At the back of our rover a vertical link must turn the rear steering spindle. Design the lever between the two.

Datum is the spindle's axis. The spindle ends in a 16 mm square, 11 mm long, with corners cut to 20 mm diameter. Beyond it is an M10 thread with a nut and a 28 mm washer, which must clamp the lever and not the square's end. The link's ball joint is bolted on by an M10 bolt, screwed in from the far side of the joint, 64 mm from the axis.

The link turns the lever with 88 N m either way. The lever swings 36° each way, where the link's force reaches 1.7 kN, in rain and mud. Keep within 30 mm of the axis on the side away from the link. One per rover, 100 a year.

A square hole under reversing torque wants a hard-wearing edge, so the lever is S355 steel rather than aluminium. Linear pressure on the square's faces peaks at about 167 MPa, under half the steel's 355.

The plate is 12 mm thick. That is 1 mm more than the square, so the washer clamps the lever, and it gives the M10 bolt 1.2 diameters of thread without a nut behind.

In outline it tapers from 40 mm at the hub to 26 where the tip's rounding starts, following the bending moment. The weakest section is across the square hole, about 40 mm wide: 88 N m / 2,980 mm³ = 30 MPa. It reaches 20 mm behind the axis.

Laser cutting gives the outline; the square is broached for a close fit, and the M10 hole is tapped.

CAD program (CadQuery, mm):

```python
"""Top lever."""

import cadquery as cq

LEVER = 12
SPINDLE_SQUARE = 16
CRANK = 64
LEVER_HUB = (20, 22, 17)  # behind the axis, half width, corner


def lever_outline(back, half, corner):
    return (
        cq.Sketch()
        .polygon([(-back, -half), (CRANK + 13, -12), (CRANK + 13, 12), (-back, half), (-back, -half)])
        .vertices("<X")
        .fillet(corner)
        .reset()
        .vertices(">X")
        .fillet(11)
        .reset()
    )


lever = (
    cq.Workplane("XY")
    .placeSketch(lever_outline(*LEVER_HUB))
    .extrude(LEVER / 2, both=True)
    .faces(">Z")
    .workplane(origin=(0, 0, 0))
    # Fits the square on a steering spindle.
    .rect(SPINDLE_SQUARE, SPINDLE_SQUARE)
    .cutThruAll()
    .pushPoints([(CRANK, 0)])
    .hole(10)  # M10
)

result = lever
```
